- Carries a robot's forearm, 680 mm above its shoulder.
- Datum: shoulder axis, arm upright; z up, x rearward, y sideways from the robot's middle.
- Shoulder drive: output face at y 160, spigot 60 x 4, nine M12 in three groups on a 96 mm circle. Its 138 mm housing reaches y 157, a fixed ring, 200 mm across, y 137.
- Elbow drive, z 680: output face at y 70, spigot 40 x 4, nine M8 on 64 mm; housing 102 mm, to y 67.
- Rocker shaft, z 680: seat at y 120, pilot 82 x 4, six M6 on 98 mm.
- Each drive's output has an 8 mm dowel hole on its screw circle, to the rear. With the joints at zero, 6 mm pins pass through the arm into the ring at x 85, z 0 and into the forearm at x 0, z 607. The shoulder's grease valve is M8.
- Two bumpers, 50 x 30 x 22, ride at x 133, y 108 to 138, outer faces 72 apart. Another strikes a flat at x -66, y 88, z 594.
- Conduit clamps at z 141, y 199 and z 510, y 125: two M5, 60 apart.
- Peak torque: shoulder 1,960 N m, elbow 612.
- 300 a year.

The two drives' faces lie 90 mm apart sideways, so the arm is cranked by about 80 mm between a wide hub and a smaller head. A hollow box suits bending and twist together. It is 160 to 118 mm wide and about 55 mm thick, with 6 mm walls. Near the hub the peak torque gives about 33 MPa in a 136 x 54 section with rounded corners, so stiffness counts more than strength.

Ductile iron is stiff, takes threads and survives a stop's blow. Sand casting makes the cranked hollow in one piece. The core rests on prints through two ports, 38 and 40 mm across, on the inner side.

Both drives are screwed on from outside, through floors 31 and 18 mm thick. Recesses of 156 and 130 mm clear their housings. A tail 28 mm thick hooks round the fixed ring and carries the two bumpers back to back. Raised pads for the clamps and the third bumper keep the machined faces small.

The part in CadQuery (millimetres):

```python
"""Lower arm."""

import math
import cadquery as cq


class Holes:
    """Like holes in one face; z of the face points out of the metal."""

    def __init__(self, face, at, d, depth, kind="drill"):
        self.face = face
        self.at = at
        self.d = d
        self.depth = depth
        self.kind = kind  # drill, ream, tap, or tap through


class Bore:
    """A stepped bore from a face inward; each step is (diameter, depth) or (diameter, depth, "H7")."""

    def __init__(self, face, steps, lead=0.8):
        self.face = face
        self.steps = steps
        self.lead = lead


class Cycloid:
    """Two-stage cycloidal reducer; z = 0 is the seat of its case, the output looks to +z."""

    def __init__(self, out_z, spigot, out_circle):
        self.out_z = out_z
        self.spigot = spigot
        self.out_circle = out_circle


class Buffer:
    """A block of polyurethane, with a steel bush under each screw's head."""

    def __init__(self, width, screws):
        self.width = width
        self.screws = screws


def up(x, y, z):
    return cq.Plane((x, y, z), (1, 0, 0), (0, 0, 1))


def down(x, y, z):
    return cq.Plane((x, y, z), (1, 0, 0), (0, 0, -1))


def rod_side(x, y, z):
    return cq.Plane((x, y, z), (1, 0, 0), (0, 1, 0))


def motor_side(x, y, z):
    return cq.Plane((x, y, z), (1, 0, 0), (0, -1, 0))


def polar(r, angle):
    return (r * math.cos(math.radians(angle)), r * math.sin(math.radians(angle)))


def ring(d, count):
    return [polar(d / 2, 360 * k / count) for k in range(count)]


def triples(d):
    """Three groups of three, between the crankshafts of a reducer."""
    return [polar(d / 2, group + step) for group in (60, 180, 300) for step in (-30, 0, 30)]


PITCH = {3: 0.5, 4: 0.7, 5: 0.8, 6: 1.0, 8: 1.25, 10: 1.5, 12: 1.75, 16: 1.5, 20: 1.5}
CLEAR = {3: 3.4, 4: 4.5, 5: 5.5, 6: 6.6, 8: 9, 10: 11, 12: 13.5}
TAP_RUN = 3  # pitches drilled beyond a blind thread
DRAFT, BLEND = 1.2, 4  # of the castings
SLOPE = math.tan(math.radians(DRAFT))
DRIVEN = 0.03  # off the hole that a pin is driven into
ZERO_PIN = 6  # it passes through the paired holes or notches of a joint at its zero: arm ahead, lower arm upright, forearm level
LOWER_ARM = 680
LUG_BUFFER = Buffer(width=30, screws=[(-13, 0), (13, 0)])


def buffer_taps(face, buffer):
    return Holes(face, buffer.screws, 5, 7.5, "tap")


SHOULDER_RV = Cycloid(out_z=42, spigot=60, out_circle=96)
ELBOW_RV = Cycloid(out_z=44, spigot=40, out_circle=64)
SPIGOT_H = 4
CORD_GAP = 1.2


def carrier_dowel(face, g, depth, off=DRIVEN):
    """It clocks a reducer's output, between two groups of its screws."""
    return Holes(face, [(g.out_circle / 2, 0)], 8 - off, depth, "ream")


ZERO_BOSS_R = 8
SHOULDER_SEAT = 118
ARM_ROWS = [(30, 141, 198, 80), (110, 141, 197, 73), (200, 140, 194, 68), (290, 127, 182, 63), (390, 97, 152, 60),
            (480, 70, 125, 59), (570, 60, 116, 62), (660, 60, 116, 66)]
ARM_WALL, ARM_EDGES = 6, (7, 20)
HUB_R, HUB_Y, HUB_FLOOR, HUB_DISH = 98, (138, 203), 191, 154
SHOULDER_OUT = SHOULDER_SEAT + SHOULDER_RV.out_z
ELBOW_SEAT = 26
ELBOW_OUT = ELBOW_SEAT + ELBOW_RV.out_z
HEAD_R, HEAD_Y, HEAD_FLOOR = 73, (57, 120), 88
ARM_PORTS, PORT_Y = [(181, 38), (543, 40)], (166, 88)
SADDLE_SPAN, SADDLE_PAD, ARM_SADDLES = 60, (78, 26), [(141, 199), (510, 125)]
STUB_PILOT, STUB_CIRCLE = 82, 98
HUB_RECESS = Bore(motor_side(0, HUB_Y[0], 0), [(156, SHOULDER_OUT - HUB_Y[0]), (SHOULDER_RV.spigot, SHOULDER_OUT - HUB_Y[0] + SPIGOT_H + CORD_GAP, "H7")])
HUB_DISH_BORE = Bore(rod_side(0, HUB_Y[1], 0), [(HUB_DISH, HUB_Y[1] - HUB_FLOOR)], 4)
HUB_HOLES = Holes(rod_side(0, HUB_FLOOR, 0), triples(SHOULDER_RV.out_circle), CLEAR[12], HUB_FLOOR - SHOULDER_OUT)
HUB_GREASE = Holes(rod_side(0, HUB_FLOOR, 0), [polar(22, 120)], 8, HUB_FLOOR - SHOULDER_OUT - SPIGOT_H - CORD_GAP, "tap through")
DISH_TAP = Holes(rod_side(0, HUB_FLOOR, 0), [(0, 32)], 5, 10, "tap")
HUB_PAD, HUB_PAD_Y, HUB_PAD_R = (44, 24), 153, 100
HUB_PAD_TAPS = Holes(down(0, HUB_PAD_Y, -HUB_PAD_R), [(-12, 0), (12, 0)], 6, 10, "tap")
HUB_DOWEL = carrier_dowel(HUB_HOLES.face, SHOULDER_RV, HUB_HOLES.depth)
SHOULDER_ZERO_R, ELBOW_ZERO_R = 85, 73
HUB_ZERO = Holes(rod_side(0, HUB_Y[1], 0), [(SHOULDER_ZERO_R, 0)], ZERO_PIN, HUB_Y[1] - HUB_Y[0], "ream")
HEAD_RECESS = Bore(motor_side(0, HEAD_Y[0], LOWER_ARM), [(130, ELBOW_OUT - HEAD_Y[0]), (ELBOW_RV.spigot, ELBOW_OUT - HEAD_Y[0] + SPIGOT_H + CORD_GAP, "H7")])
HEAD_POCKET = Bore(rod_side(0, HEAD_Y[1], LOWER_ARM), [(STUB_PILOT, HEAD_Y[1] - HEAD_FLOOR, "H7")])
HEAD_HOLES = Holes(rod_side(0, HEAD_FLOOR, LOWER_ARM), triples(ELBOW_RV.out_circle), CLEAR[8], HEAD_FLOOR - ELBOW_OUT)
HEAD_DOWEL = carrier_dowel(HEAD_HOLES.face, ELBOW_RV, HEAD_HOLES.depth)
HEAD_ZERO = Holes(rod_side(0, HEAD_Y[1], LOWER_ARM - ELBOW_ZERO_R), [(0, 0)], ZERO_PIN, HEAD_Y[1] - HEAD_Y[0], "ream")
STUB_TAPS = Holes(rod_side(0, HEAD_Y[1], LOWER_ARM), ring(STUB_CIRCLE, 6), 6, 15, "tap")
ARM_SADDLE_TAPS = [Holes(rod_side(0, y, s), [(-SADDLE_SPAN / 2, 0), (SADDLE_SPAN / 2, 0)], 5, 8, "tap") for s, y in ARM_SADDLES]
MARK_PAD, MARK_Y = (119, 58, 30), 138
MARK_TAPS = Holes(motor_side(0, MARK_Y, 0), [(-19, 125), (19, 125), (-10, 110)], 6, 11, "tap through")
TAIL_T, TAIL_R, TAIL_Y, TAIL_ROOT = 28, (108, 158), (108, 141, 160, 190), (70, 50)
TAIL_TAPS = [buffer_taps(side(sum(TAIL_R) / 2, TAIL_Y[0] + LUG_BUFFER.width / 2, way * TAIL_T / 2), LUG_BUFFER) for side, way in ((up, 1), (down, -1))]
FLANK_PAD, FLANK_AT, FLANK_X = (40, 50), (86, 88), 66  # along and across; from the elbow, and y


def bored(f):
    """The solid that a stepped bore removes."""
    outline, top = [(0, 0.5)], 0.5
    for k, (d, depth, *fit) in enumerate(f.steps):
        lead = f.lead if fit or not k else 0
        outline.append((d / 2 + lead, top))
        if not k:
            outline.append((d / 2 + lead, 0))
        if lead:
            outline.append((d / 2, min(top, 0) - lead))
        outline.append((d / 2, -depth))
        top = -depth
    outline.append((0, top))
    tool = cq.Workplane("XZ").polyline(outline).close().revolve(360, (0, 0), (0, 1))
    return cq.Workplane(obj=tool.val().moved(f.face.location))


def drilled(f):
    """The solids that holes remove. Threads are plain, at their major diameter."""
    def pins(d, depth):
        return cq.Workplane(f.face).workplane(offset=0.5).pushPoints(f.at).circle(d / 2).extrude(-depth - 0.5)

    tool = pins(f.d, f.depth)
    if f.kind == "tap":
        pitch = PITCH[f.d]
        tool = tool.union(pins(f.d - pitch, f.depth + TAP_RUN * pitch))
    return tool


def rounded(corners, radii):
    """A wire in the xy plane from its corners, each rounded by its radius."""
    points = [cq.Vector(*corner) for corner in corners]
    face = cq.Face.makeFromWires(cq.Wire.makePolygon(points, close=True))
    for point, r in zip(points, radii):
        if r:
            vertex = min(face.Vertices(), key=lambda v: (v.Center() - point).Length)
            face = face.fillet2D(r, [vertex])
    return face.outerWire()


def slab(outline, y0, y1):
    """An outline in (x, z), drawn from y0 to y1."""
    return cq.Workplane("XZ", origin=(0, y0, 0)).placeSketch(cq.Sketch().face(outline)).extrude(y0 - y1)


def arm_loft(wall):
    wires = []
    for s, inner, outer, half in ARM_ROWS:
        w, lean = half - wall, half * SLOPE
        y0, y1 = inner + wall, outer - wall
        corners = [(0, y0), (w, y0 + lean), (w, y1 - lean), (0, y1), (-w, y1 - lean), (-w, y0 + lean)]
        small, large = (max(r - wall, 3) for r in ARM_EDGES)
        wires.append(rounded(corners, [0, small, large, 0, large, small]).moved(cq.Location(cq.Vector(0, 0, s))))
    return cq.Workplane(obj=cq.Solid.makeLoft(wires))


def hub(z, r, y0, y1, edge):
    """A hub along y, rounded on its outer side."""
    return (
        cq.Workplane("XY", origin=(0, 0, z))
        .moveTo(0, y0)
        .lineTo(r, y0)
        .lineTo(r, y1 - edge)
        .tangentArcPoint((r - edge, y1), relative=False)
        .lineTo(0, y1)
        .close()
        .revolve(360, (0, 0), (0, 1))
    )


def pad_plan(s, width, height):
    """It narrows both ways from the parting."""
    x, y, lean = width / 2, height / 2, width / 2 * SLOPE
    return rounded([(-x, s - y + lean), (0, s - y), (x, s - y + lean), (x, s + y - lean), (0, s + y), (-x, s + y - lean)], [6, 0, 6, 6, 0, 6])


def tail():
    """It leaves the hub clear of the fixed ring, and hooks round it toward the robot's middle."""
    (inner, outer), (tip, neck_y, shoulder, top), (root, half), t = TAIL_R, TAIL_Y, TAIL_ROOT, TAIL_T / 2
    side = rounded([(root, neck_y), (inner, neck_y), (inner, tip), (outer, tip), (outer, shoulder), (HUB_R, top), (root, top)], [0, 3, 3, 3, 12, 0, 0])
    neck = (
        cq.Workplane("XZ", origin=(0, neck_y, 0))
        .polyline([(root, -half), (outer, -t), (outer, t), (root, half)])
        .close()
        .extrude(neck_y - top)
    )
    hook = (
        cq.Workplane("XZ", origin=(sum(TAIL_R) / 2, tip, 0))
        .rect(outer - inner + 12, TAIL_T)
        .extrude(tip - neck_y)
    )
    profile = cq.Workplane("XY", origin=(0, 0, -half)).placeSketch(cq.Sketch().face(side)).extrude(2 * half)
    return neck.union(hook).intersect(profile)


def flank_pad():
    return (
        cq.Workplane("YZ", origin=(-FLANK_X, FLANK_AT[1], LOWER_ARM - FLANK_AT[0]))
        .placeSketch(cq.Sketch().rect(FLANK_PAD[1], FLANK_PAD[0]).vertices().fillet(4))
        .extrude(ARM_EDGES[0], taper=-DRAFT)
        if False else
        cq.Workplane("YZ", origin=(-FLANK_X, FLANK_AT[1], LOWER_ARM - FLANK_AT[0]))
        .placeSketch(cq.Sketch().rect(FLANK_PAD[1], FLANK_PAD[0]).vertices().fillet(4))
        .extrude(ARM_EDGES[1], taper=-DRAFT)
    )


def hub_pad():
    return (
        cq.Workplane("YZ", origin=(0, HUB_PAD_Y, 6 - HUB_PAD_R))
        .placeSketch(cq.Sketch().rect(HUB_PAD[1], 12).vertices().fillet(2))
        .extrude(HUB_PAD[0] / 2, both=True, taper=DRAFT)
    )


def lower_arm_outside():
    part = arm_loft(0).union(hub(0, HUB_R, *HUB_Y, 9)).union(hub(LOWER_ARM, HEAD_R, *HEAD_Y, 6))
    # the curves where the arm runs into its hubs
    part = part.edges().filter(lambda e: e.geomType() not in ("LINE", "CIRCLE") and e.Length() < 200).fillet(BLEND)
    for s, y in ARM_SADDLES:
        part = part.union(slab(pad_plan(s, *SADDLE_PAD), y - 14, y))
    part = part.union(slab(pad_plan(*MARK_PAD), MARK_Y + 6, MARK_Y))
    return part.union(tail()).union(flank_pad()).union(hub_pad())


def lower_arm_room():
    part = (
        arm_loft(ARM_WALL)
        .cut(hub(0, HUB_R + 1, 100, 240, 1))
        .cut(hub(LOWER_ARM, HEAD_R + 1, 20, 160, 1))
        .cut(hub(LOWER_ARM - ELBOW_ZERO_R, ZERO_BOSS_R, 20, 160, 1))
    )
    for (s, d), y in zip(ARM_PORTS, PORT_Y):
        part = part.union(cq.Workplane("XZ", origin=(0, y, s)).circle(d / 2).extrude(42))
    return part


part = lower_arm_outside().cut(lower_arm_room())
for bore in (HUB_DISH_BORE, HUB_RECESS, HEAD_RECESS, HEAD_POCKET):
    part = part.cut(bored(bore))
for holes in (HUB_HOLES, HUB_GREASE, DISH_TAP, HUB_PAD_TAPS, HUB_DOWEL, HUB_ZERO, HEAD_HOLES, HEAD_DOWEL, HEAD_ZERO, STUB_TAPS, *ARM_SADDLE_TAPS, MARK_TAPS, *TAIL_TAPS):
    part = part.cut(drilled(holes))

result = part
```
